Two identical upright plates form the frame of a 160 kg unmanned helicopter that works outdoors in rain; 80 are needed a year. Measured aft from the mast and up from the ground, M6 screws join each to the gearbox (x -130, -20, 60 and 130, z 1,062), the boom saddles (x 190 and 570, z 978 and 1,006), the payload rails (x ±70 and ±220, z 740), an engine tie bar (-455/941, -439/941) and ten cross bars (x/z -810/925, -740/880, -540/880, -483/1,044, 84/760, 255/850, 381/850, 525/850, 326/1,120 and 490/1,120), while M8 screws join the landing gear at (-317, 742), (-303, 779), (287, 779) and (301, 742). M6 screws also hold five posts for the outer shell (x/z about -368/1,054, -368/798, 0/760, 384/772 and 559/1,055), each kept from turning by a 3 mm pin 6 mm from its screw. M5 screws hold the fuel tank's straps (x -52 and 148, z 908 and 1,092), cable clips (x -380, -52 and 148, z 857) and, on the right plate only, a switch box (-762/877, -690/877 and -618/930); M4 screws hold a heat shield for the cables (-358/820, -358/950, -186/762 and -186/968). Two engine bearers, at x -375 and -215, z 990, each on two M6 screws 16 mm apart, must slide 3 mm forward and 8 mm aft to tension a belt, and a 3 g landing sends 2.4 kN through each plate. The engine's cylinders, 80 mm across, cross the plates at x -295, z 1,050 on the right and 1,062 on the left, and slide with the bearers.

The plate joins many points that all lie in one plane, so a flat laser-cut blank does the work with no bends and no tooling. I use 4 mm 6061-T6, painted. In a 3 g landing the four M8 screws share 2.4 kN, so each presses on its hole with 600 N / (8 × 4 mm) = 19 MPa. The thickness is there for stiffness between the joints, not for bearing pressure.

Twelve windows take out metal between the load points. What is left runs as straight struts from the landing gear to the gearbox and on to the boom. Window corners have a 10 mm radius, so cracks have no sharp place to start. The engine bearers get slots instead of holes: each runs 3 mm ahead of its front screw and 8 mm behind its rear one. Every hole goes straight through, so one outline serves left and right.

The model, in FreeCAD:

```python
"""Side plate, drawn lying flat: x runs aft from the mast, y up from the ground and z through the thickness.

The places of its neighbours are worked out as they stand in the aircraft, with y to the right and z up.
"""

import math
import FreeCAD as App
import Part
from FreeCAD import Vector

SIDES = (-1, 1)  # left, right
CLEARANCE = {3: 3.4, 4: 4.5, 5: 5.5, 6: 6.6, 8: 9, 10: 11, 12: 13}


def sin(a):
    return math.sin(math.radians(a))


def cos(a):
    return math.cos(math.radians(a))


def tan(a):
    return math.tan(math.radians(a))


def profile(corners):
    """A face through corners (u, v, radius)."""
    points, turns = [Vector(u, v, 0) for u, v, _ in corners], []
    for k, (p, corner) in enumerate(zip(points, corners)):
        size = corner[2]
        a, b = (points[k - 1] - p).normalize(), (points[(k + 1) % len(points)] - p).normalize()
        half = math.degrees(a.getAngle(b)) / 2
        back = size / tan(half)
        turns.append((p + a * back, p + (a + b).normalize() * (size / sin(half) - size), p + b * back))
    edges = []
    for (start, middle, end), following in zip(turns, [*turns[1:], turns[0]]):
        edges.append(Part.Arc(start, middle, end).toShape())
        edges.append(Part.LineSegment(end, following[0]).toShape())
    return Part.Face(Part.Wire(edges))


def corners_of(length, width):
    return [(sx * length / 2, sy * width / 2) for sx in SIDES for sy in SIDES]


GEAR_X = -8
WHEELBASE = 1224
LEG_RAKE = 21
LEG_D = 30
YOKE_FACE = 12
YOKE_THICK = 20
YOKE_BOLTS = (787, 827)


def yoke_end_holes(side):
    """The bolts up a raked leg, ahead of the gear's middle (-1) or behind it (1)."""
    inward = YOKE_FACE + YOKE_THICK / 2
    return [Vector(GEAR_X + side * (WHEELBASE / 2 - v * sin(LEG_RAKE) - inward * cos(LEG_RAKE)), 0,
                   LEG_D / 2 + v * cos(LEG_RAKE) - inward * sin(LEG_RAKE)) for v in YOKE_BOLTS]


WALL = 2.3
DRAFT = 3.0
BODY_ROWS = [
    (-935, 868, 945, 184, 180, 30, 30, 22),
    (-850, 836, 998, 188, 182, 32, 32, 22),
    (-700, 748, 1072, 196, 185, 38, 42, 24),
    (-620, 712, 1112, 201, 186, 44, 54, 26),
    (-530, 696, 1154, 206, 187, 54, 70, 26),
    (-400, 679, 1197, 213, 187, 74, 100, 26),
    (-250, 662, 1231, 219, 187, 92, 126, 26),
    (-80, 642, 1240, 222, 186, 96, 136, 26),
    (100, 630, 1229, 220, 183, 98, 136, 26),
    (300, 628, 1198, 208, 174, 104, 132, 28),
    (440, 654, 1170, 194, 163, 114, 126, 28),
    (560, 676, 1150, 176, 144, 118, 120, 32),
    (690, 765, 1134, 152, 106, 112, 114, 38),
    (900, 806, 1117, 118, 72, 96, 106, 38),
    (1080, 850, 1104, 92, 54, 76, 92, 34),
    (1230, 882, 1095, 75, 44, 64, 82, 29),
]
SCOOP_X = 48
SOFT_WASHER, WASHER_SQUEEZE = (5.2, 14, 1.5), 0.25
POST_GAP = WALL + SOFT_WASHER[2] - WASHER_SQUEEZE
SHELL_SCREWS = [(-368, 1054), (-368, 798), (0, 760), (384, 772), (560, 1056)]
SWITCH_Z = 913


def row_at(rows, x):
    """The row at any station, on curves that pass through the given rows and never overshoot them."""
    rates = [[(v - u) / (b[0] - a[0]) for u, v in zip(a, b)] for a, b in zip(rows, rows[1:])]
    slopes = [rates[0], *([2 * p * q / (p + q) if p * q > 0 else 0 for p, q in zip(a, b)] for a, b in zip(rates, rates[1:])), rates[-1]]
    k = min(sum(r[0] <= x for r in rows), len(rows) - 1) - 1
    h = rows[k + 1][0] - rows[k][0]
    t = (x - rows[k][0]) / h
    return [(1 + 2 * t) * (1 - t) ** 2 * a + t * (1 - t) ** 2 * h * p + t * t * (3 - 2 * t) * b + t * t * (t - 1) * h * q
            for a, b, p, q in zip(rows[k], rows[k + 1], slopes[k], slopes[k + 1])]


def faired(polygon, per_span=3):
    """Points on the quadratic spline that a control polygon of (y, z) guides."""
    mids = [polygon[0], *(((a[0] + b[0]) / 2, (a[1] + b[1]) / 2) for a, b in zip(polygon[1:-2], polygon[2:-1])), polygon[-1]]
    return [tuple((1 - t) ** 2 * a[i] + 2 * t * (1 - t) * c[i] + t * t * b[i] for i in (0, 1))
            for a, c, b in zip(mids, polygon[1:-1], mids[1:]) for t in (k / per_span for k in range(per_span))] + [polygon[-1]]


def hull_section(x, keel, crown, shoulder, bilge, ry, rz, rb, per_span=3):
    """The left half of a station, from the crown round to the keel."""
    drop = lambda y: y * tan(DRAFT)
    top, side = crown - drop(shoulder), crown - drop(shoulder) - rz - keel - drop(bilge) - rb
    flat, floor = shoulder - ry, bilge - rb
    polygon = [(-6, crown + drop(6)), (0.45 * flat, crown - drop(0.45 * flat)), (0.85 * flat, crown - drop(0.85 * flat)),
               (shoulder - 0.58 * ry, crown - drop(shoulder - 0.58 * ry)), (shoulder, top - 0.58 * rz), (shoulder, top - rz - 0.15 * side),
               (shoulder - 0.35 * (shoulder - bilge), top - rz - 0.55 * side), (bilge + 0.12 * (shoulder - bilge), top - rz - 0.92 * side),
               (bilge, keel + drop(bilge) + 0.58 * rb), (bilge - 0.58 * rb, keel + drop(bilge - 0.58 * rb)),
               (0.85 * floor, keel + drop(0.85 * floor)), (0.45 * floor, keel + drop(0.45 * floor)), (-6, keel - drop(6))]
    return [Vector(x, -y, z) for y, z in faired(polygon, per_span)]


def flank_y(x, z):
    """How far the flank stands from the centre plane."""
    return row_at([(p.z, -p.y) for p in hull_section(*row_at(BODY_ROWS, x), 12)[::-1]], z)[1]


def flank_seat(x, z):
    """A point on the body's right flank, and the direction that looks out of it."""
    aft, up = (flank_y(x + 4, z) - flank_y(x - 4, z)) / 8, (flank_y(x, z + 4) - flank_y(x, z - 4)) / 8
    return Vector(x, flank_y(x, z), z), Vector(-aft, 1, -up).normalize()


def slot_face(a, b, width, head=None):
    """A slot between the centres a and b; a head makes its end at a a wider round hole."""
    radius = (head or width) / 2
    along = (b - a).normalize()
    across = Vector(-along.y, along.x, 0) * (width / 2)
    neck = a + along * math.sqrt(radius ** 2 - (width / 2) ** 2)
    return Part.Face(Part.Wire([
        Part.LineSegment(neck - across, b - across).toShape(),
        Part.Arc(b - across, b + along * (width / 2), b + across).toShape(),
        Part.LineSegment(b + across, neck + across).toShape(),
        Part.Arc(neck + across, a - along * radius, neck - across).toShape(),
    ]))


GEARBOX = Vector(0, 0, 1056)
PLATE = 4  # the side plates' thickness
MODULE = 2
PINION_TEETH = 20
GEAR_TEETH = 80
PINION_X = -MODULE * (PINION_TEETH + GEAR_TEETH) / 2
LID = 12
LID_BOLTS = (-130, -20, 60, 130)
BELT_SPAN = 195
BELT_Z = -101
ENGINE = GEARBOX + Vector(PINION_X - BELT_SPAN, 0, 0)
ENGINE_EARS = corners_of(160, 140)
BEARER, BEARER_TOP, BEARER_BOLT = (32, 16), -58, 8
BELT_TAKE_UP, BELT_SLACKEN = 3, 8  # the bearers slide ahead to tension the belt, and aft to fit it
TIE_ROD = (14, 46)
TIE_OUT = 27
TIE_BALL = (15.88, 12)
TIE_X = -52
TIE_SPAN = TIE_ROD[1] + 2 * TIE_OUT
BEARERS = [ENGINE + Vector(x, 0, BEARER_TOP) for x, _ in ENGINE_EARS[::2]]
TIE_BAR = ENGINE + Vector(TIE_X - TIE_SPAN, 0, BELT_Z - TIE_BALL[1] / 2)
BOOM_Z = 1020
SADDLES_X = (190, 570)
SADDLE_BOLTS = (-42, -14)

COOLER = App.Placement(Vector(-671, 0, 1052), App.Rotation(Vector(0, 1, 0), -20))  # the top of the fan panel
PANEL_BOLTS = corners_of(348, 160)
SHEET = 2
RADIATOR = (372, 272, 58)
RADIATOR_FOOT = 4
BAR = 16
FRONT_TRAY, REAR_TRAY, DECK = Vector(-640, 0, 888), Vector(390, 0, 858), Vector(408, 0, 1128)  # their undersides
TRAYS = {"Front tray": (FRONT_TRAY, 200), "Rear tray": (REAR_TRAY, 270), "Deck": (DECK, 164)}  # place, between its bars
TRAY_RIB_X = -9
BOX_X = -715
BOX_EARS = [(-47, 36), (25, 36), (97, -17)]
TANK = (390, 90, 156)
TANK_Z = 1000
HEADER = Vector(84, 0, 768)
STRAPS_X = (-100, 100)
STRAP_BOLT = TANK[2] / 2 + 14
STRAPS = [Vector(SCOOP_X + x, 0, TANK_Z) for x in STRAPS_X]
BARS = [*(COOLER.multVec(Vector(x, 0, -SHEET - RADIATOR[2] - RADIATOR_FOOT - BAR / 2)) for x, _ in PANEL_BOLTS[::2]),
        *(p + Vector(s * span / 2, 0, -BAR / 2) for p, span in TRAYS.values() for s in SIDES),
        REAR_TRAY + Vector(TRAY_RIB_X, 0, -BAR / 2), HEADER + Vector(0, 0, -BAR / 2)]
RAIL_Z = 728
RAIL_BOLTS = (-220, -70, 70, 220)
RAIL_BOLT_Z = 12
POST_PIN = (3, 10)
POST_PIN_AT = 6
CLIPS_X, CLIP_SCREW_Z = (-380, -52, 148), 857  # the looms run along the side plates: 48 V on the left, the rest on the right
LOOM_BOLTS = [(-358, 950), (-358, 820), (-186, 968), (-186, 762)]
SHELL_SEATS = [flank_seat(x, z) for x, z in SHELL_SCREWS]
POSTS = [(seat - n * POST_GAP, Vector(n.x, 0, n.z).normalize()) for seat, n in SHELL_SEATS]  # tip, and the way to its pin
PLATE_OUTLINE = [(-829, 929, 8), (-772, 862, 12), (-545, 862, 40), (-395, RAIL_Z, 20), (400, RAIL_Z, 20), (546, 836, 20), (592, 950, 20), (592, 1066, 12), (506, 1127.5, 12), (305, 1127.5, 20),
                 (255, 1104, 20), (-110, 1104, 20), (-245, 1030, 20), (-245, 1000, 14), (-345, 1000, 14), (-345, 1078, 10), (-420, 1078, 10)]
PLATE_WINDOWS = [[(-780, 902), (-630, 902), (-630, 978), (-780, 923)], [(-606, 902), (-520, 902), (-430, 1050), (-606, 987)], [(-502, 878), (-402, 786), (-402, 922), (-475, 922)],
                 [(-345, 828), (-208, 962), (-345, 962)], [(-272, 772), (-74, 772), (-74, 878), (-176, 950), (-272, 856)], [(-162, 972), (-74, 910), (-74, 1042), (-162, 1042)],
                 [(-30, 784), (126, 784), (-30, 1008)], [(126, 830), (126, 1042), (-21, 1042)], [(170, 772), (255, 772), (232, 836), (232, 956), (170, 956)],
                 [(256, 884), (500, 884), (214, 1072), (214, 984), (256, 974)], [(536, 892), (548, 1030), (484, 1100), (326, 1100), (266, 1070)],
                 [(322, 772), (360, 772), (400, 800), (450, 800), (490, 828), (300, 828)]]
FRAME_SCREWS = [*BARS, *(GEARBOX + Vector(x, 0, LID / 2) for x in LID_BOLTS), *(Vector(x, 0, BOOM_Z + v) for x in SADDLES_X for v in SADDLE_BOLTS),
                *(TIE_BAR + Vector(x, 0, -BEARER[1] / 2) for x in (-BEARER_BOLT, BEARER_BOLT))]
YOKE_SCREWS = [p for s in SIDES for p in yoke_end_holes(s)]
RAIL_SCREWS = [Vector(x, 0, RAIL_Z + RAIL_BOLT_Z) for x in RAIL_BOLTS]
STRAP_SCREWS = [strap + Vector(0, 0, s * STRAP_BOLT) for strap in STRAPS for s in SIDES]
CLIP_SCREWS = [Vector(x, 0, CLIP_SCREW_Z) for x in CLIPS_X]
BOX_SCREWS = [Vector(BOX_X + x, 0, SWITCH_Z - y) for x, y in BOX_EARS]
LOOM_SCREWS = [Vector(x, 0, z) for x, z in LOOM_BOLTS]


def spot(p):
    """A point of the aircraft, on the plate as it lies flat."""
    return Vector(p.x, p.z, 0)


thickness = Vector(0, 0, PLATE)
plate = profile(PLATE_OUTLINE).extrude(thickness)
openings = [profile([(x, z, 10) for x, z in window]).extrude(thickness) for window in PLATE_WINDOWS]
for size, places in ((6, FRAME_SCREWS + RAIL_SCREWS), (8, YOKE_SCREWS), (5, STRAP_SCREWS + CLIP_SCREWS + BOX_SCREWS), (4, LOOM_SCREWS)):
    for p in places:
        openings.append(Part.makeCylinder(CLEARANCE[size] / 2, PLATE, spot(p)))
for tip, direction in POSTS:
    pin = tip + direction * (POST_PIN_AT + 0.5)
    openings.append(slot_face(spot(tip), spot(pin), POST_PIN[0] + 0.4, CLEARANCE[6]).extrude(thickness))
for b in BEARERS:
    middle = spot(b + Vector(0, 0, -BEARER[1] / 2))
    ahead, aft = Vector(-BEARER_BOLT - BELT_TAKE_UP, 0, 0), Vector(BEARER_BOLT + BELT_SLACKEN, 0, 0)
    openings.append(slot_face(middle + ahead, middle + aft, CLEARANCE[6]).extrude(thickness))

result = plate.cut(openings)
Part.show(result)
```
